The two base rails of an outdoor generator set have to stay upright and parallel, and two electrical boxes need a footing between them. Two identical members do both jobs, one under each end of the boxes.

Take x from the middle between the rails and z from the concrete pad. The rails' flat inner faces are at x ±450. Each has two holes for M10 at z 34 and 136. The boxes' feet lie at z 170, with holes for M8 at x ±310 and ±405. This row is 10 mm farther from the other member than the rail holes are.

The boxes and their wiring weigh about 75 kg together, by estimate, and both members share that. The rails arrive coated and already welded to two bearers, which hold them 900 mm apart, so each member has to drop in between them from above. Nuts can only be reached from the side that faces the other member. Nothing may reach below z 0. Rain and road dirt get in here. Quantity: 2,000 a year.

The load is small: 75 × 9.81 / 2 = 370 N on each member, close to the rails. What matters is holding the rails square and giving the boxes a level seat.

I fold one 4 mm sheet of S235 into a shallow tray, 898 mm long, 170 high and 62 deep. Its end flanges are bolted flat to the rails over shims, and their two bolts, 102 mm apart in height, keep a rail from tipping. The top flange carries the boxes' feet. The tray's open side faces the other member, so every nut can be reached.

The four flanges stop short of each other at the corners. The brake can then fold them all, and nothing has to be welded. Because the holes are symmetrical about the middle, the same part fits at both places, turned round.

It is laser cut, bent and powder coated by itself, then bolted between the finished rails, whose coating stays whole.

It is 2 mm shorter than the gap so that it can drop in. At 900 mm it would be too long: four coated faces of about 0.08 mm each take 0.3 mm, before any scatter from bending and welding. At 898 mm over the end flanges, 1.7 mm is left for that scatter. Slotted stainless steel shims, about 0.85 mm at each end if all is to size, are pushed over the bolts from the open side and fill the gap before the nuts are tightened.

The model, in build123d:

```python
"""Cross member."""

from build123d import *

LEFT, RIGHT = -1, 1
SIDES = (LEFT, RIGHT)
RAIL_T = 5
RAIL_R = 6
WEB_X = 450  # inner face of each rail
CROSS_Y, CROSS_H, CROSS_T, CROSS_FLANGE = (185, 1190), 170, 4, 62
CROSS_GAP = 1  # at each end, for the coats and scatter; shims at the bolts fill what is left
CROSS_X = WEB_X - CROSS_GAP  # outer face of each end flange
T, R = 2, 2  # sheet of the boxes' feet and its inside bend radius; this part has CROSS_T and RAIL_R
X, Y, Z = Vector(1, 0, 0), Vector(0, 1, 0), Vector(0, 0, 1)
WAY = {"x": X, "y": Y, "z": Z}
CUT = Mode.SUBTRACT


def spot(at, *point):
    """A point of the frame at, in the product's frame."""
    return (at * Pos(*point)).position


def heading(at, way):
    return spot(at, *way) - at.position


def facing(point, way):
    return Plane(origin=point, z_dir=way).location


def outline(points):
    """Sketch of a closed outline; a third number rounds that corner."""
    with BuildSketch() as sketch:
        Polygon(*[p[:2] for p in points], align=None)
        for p in points:
            if len(p) > 2 and p[2]:
                fillet(sketch.vertices().sort_by_distance((*p[:2], 0))[0], p[2])
    return sketch.sketch


def prism(axis, start, end, section, mode=Mode.ADD, at=(Location(),)):
    """Extrudes a section, or a pattern of it, along an axis. Its coordinates are y, z for x; x, z for y; x, y for z."""
    plane = {"x": Plane.YZ.offset(start), "y": Plane.XZ.offset(-start), "z": Plane.XY.offset(start)}[axis]
    sketch = outline(section) if isinstance(section, list) else section
    places = [place if isinstance(place, Location) else Pos(*place) for place in at]
    extrude([plane.location * place * face for place in places for face in sketch.faces()], amount=end - start, dir=WAY[axis], mode=mode)


def turned(profile, origin=(0, 0, 0), way=Z, mode=Mode.ADD):
    """Revolves a profile of (radius, length) about an axis."""
    revolve(facing(origin, way) * (Plane.XZ * outline(profile)), Axis(origin, way), mode=mode)


def folded(path, t=T, r=R):
    """Section of a bent sheet. The path follows one face, the metal lies to its left; a third number is that bend's inside radius."""
    ways = [(Vector(*b[:2]) - Vector(*a[:2])).normalized() for a, b in zip(path, path[1:])]
    near, far = [], []
    for p, before, after in zip(path, ways[:1] + ways, ways + ways[-1:]):
        shift = Z.cross(before + after) * (t / (1 + before.dot(after)))
        inside, turn = p[2] if len(p) > 2 else r, before.cross(after).Z
        radii = (0, 0) if abs(turn) < 1e-6 else (inside + t, inside) if turn > 0 else (inside, inside + t)
        near.append((p[0], p[1], radii[0]))
        far.append((p[0] + shift.X, p[1] + shift.Y, radii[1]))
    return near + far[::-1]


def channel(u0, u1, leg, t=T, r=R, floor=0):
    """Section of a U, by its outside sizes; its legs point to -v if leg is negative."""
    path = [(u0, floor + leg), (u0, floor), (u1, floor), (u1, floor + leg)]
    return folded(path if leg > 0 else path[::-1], t, r)


def rail_at(side):
    return Pos(side * WEB_X, 0, 0)


CROSS_AT = [Pos(0, CROSS_Y[0], 0), Pos(0, CROSS_Y[1], 0) * Rot(0, 0, 180)]
CLEARANCE = {3: 3.4, 4: 4.5, 5: 5.5, 6: 6.6, 8: 9, 10: 11, 12: 13.5}
RIVET_PLAY = 0.3  # as cut; the powder coat takes half of it
CLINCH = {4: (5.4, 7.9, 2), 5: (6.4, 8.7, 2), 6: (8.7, 11, 4)}  # shank, body, height


class Fix:
    """A pattern of like screws or rivets, given in the frame at: the points under their heads, the way the heads face,
    the thickness that they clamp, and the depth of the thread, or of the sheet that carries their clinch nuts."""
    def __init__(self, screw, at, points, way, grip, into=0, nut=""):
        self.screw, self.at, self.points, self.way = screw, at, points, way
        self.grip, self.into, self.nut = grip, into, nut
        self.d, self.length = map(int, self.screw.split()[-1].lstrip("M").split("x"))
        self.places = [self.at * facing(p, self.way) for p in self.points]
        self.out = heading(self.at, self.way)


def drill(at, *fixes):
    """The holes of these fastenings, in a piece that stands at at."""
    bores = []
    for fix in fixes:
        steps = [(fix.d + RIVET_PLAY if "Rivet" in fix.screw else CLEARANCE[fix.d], 0, fix.grip)]
        if fix.into:
            steps.append((CLINCH[fix.d][0] if fix.nut == "Clinch nut" else fix.d, fix.grip, fix.grip + fix.into))
        with BuildPart() as bore:
            turned([(0, 0), *[(d / 2, -z) for d, *span in steps for z in span], (0, -fix.grip - fix.into)])
        bores += [at.inverse() * place * bore.solid() for place in fix.places]
    add(bores, mode=CUT)


def by_side(fix):
    return {side: fix(side) for side in SIDES}


HERE = Location()
CROSS_BOLTS = by_side(lambda s: Fix("Bolt M10x25", rail_at(s), [(s * RAIL_T, y, z) for y in (CROSS_Y[0] + 40, CROSS_Y[1] - 40) for z in (34, 136)], X * s, RAIL_T + CROSS_GAP + CROSS_T, nut="Lock nut"))
BOX_FEET = by_side(lambda s: Fix("Bolt M8x20", HERE, [(s * x, y, CROSS_H + T) for x in (310, 405) for y in (CROSS_Y[0] + 30, CROSS_Y[1] - 30)], Z, T + CROSS_T, nut="Lock nut"))

with BuildPart() as p:
    prism("x", 10 - CROSS_X, CROSS_X - 10, folded([(CROSS_FLANGE, CROSS_H), (0, CROSS_H), (0, 0), (CROSS_FLANGE, 0)], CROSS_T, RAIL_R))
    prism("z", 14, CROSS_H - 14, channel(-CROSS_X, CROSS_X, CROSS_FLANGE, CROSS_T, RAIL_R))
    drill(CROSS_AT[0], *CROSS_BOLTS.values(), *BOX_FEET.values())

result = p.part
```
